A pyroelectric sensor on a wall lamp, 2.5 m up, must see a person crossing 8 m away and anyone nearer, down to below the lamp. Design its window. Origin: the sensor's element, z up.

The sensor looks forward and down at 45°. The window comes through a round opening, 39.8 mm across, in a holding ring. It is held at its edge: a sponge seal of 39.5 mm bore presses up at z 0.3, and a fixed rim between radii 19.4 and 21.1 presses down at z 1.3. The room for that edge is 43.4 mm across.

It must pass body heat, at wavelengths of 8 to 14 µm, and throw separate zones of the ground onto the element. It lives in rain and sun and must keep jets out. We need 100,000 a year.

Few plastics pass 8 to 14 µm; polyethylene does, if thin. I use natural HDPE with a hindered-amine UV stabiliser, injection moulded, with a 0.8 mm wall. Without the stabiliser the sun would turn it brittle, and a cracked dome lets jets in.

A dome of 19.7 mm radius centred on the element keeps every zone at the same focal distance. On it sit 117 small convex facets in seven rows, from 14° below level to straight down. The first row meets the ground at 2.5 m / tan 14° = 10 m; at 8 m it crosses a person's legs half a metre up.

Each facet has a 6.6 mm radius. With an index of about 1.5 the focus lies 1.5 × 6.6 / 0.5 = 19.8 mm behind the surface, close to the 20 mm available. The inside is a smooth sphere about the element, so it doesn't bend the rays again.

A flange 43.2 mm across and 1 mm thick is gripped between seal and rim. The mould parts there. The first row's facets bulge less than 0.1 mm past the dome above them, which soft HDPE lets strip off.

The model, in FreeCAD:

```python
"""Lens. About the dome's centre, where the sensor lies."""

import FreeCAD as App
import Part
from FreeCAD import Vector

SPONGE_GAP = 1.3
DOME_R, DOME_Z, DOME_WALL = 19.7, 20, 0.8
FACET_R, FACET_RISE = 6.6, 0.35  # each facet focuses on the dome's centre
FACET_ROWS = [(14, 26), (25.5, 26), (37, 24), (49.5, 19), (62.5, 14), (76, 7), (90, 1)]  # degrees below level, count; the first sees 10 m from 2.5 m up
FLANGE_R = 21.6
FLANGE_T = 1
LEDGE = 19
FLANGE_TOP = LEDGE + SPONGE_GAP + FLANGE_T

O, Y, Z = Vector(0, 0, 0), Vector(0, 1, 0), Vector(0, 0, 1)

inner, top = DOME_R - DOME_WALL, FLANGE_TOP - DOME_Z

# the ball lies on its side, which keeps its poles and seam off the facet
ball = Part.makeSphere(FACET_R).rotated(O, Y, 90)
ball.translate(Vector(0, 0, DOME_R + FACET_RISE - FACET_R))
facet = ball.common(
    Part.makeBox(3 * FACET_R, 3 * FACET_R, FACET_R, Vector(-1.5 * FACET_R, -1.5 * FACET_R, DOME_R - 0.35))
)
facets = [
    facet.rotated(O, Y, 90 + below).rotated(O, Z, 360 * (k + row % 2 / 2) / count)
    for row, (below, count) in enumerate(FACET_ROWS)
    for k in range(count)
]

dome = Part.makeSphere(DOME_R, O, Z, -90, 0, 360).multiFuse(facets)
collar = Part.makeCylinder(DOME_R, top)
flange = Part.makeCylinder(FLANGE_R, FLANGE_T, Vector(0, 0, top - FLANGE_T))

result = (
    dome.fuse(collar)
    .fuse(flange)
    .cut(Part.makeSphere(inner, O, Z, -90, 0, 360))
    .cut(Part.makeCylinder(inner, top))
    .removeSplitter()
)
Part.show(result)
```
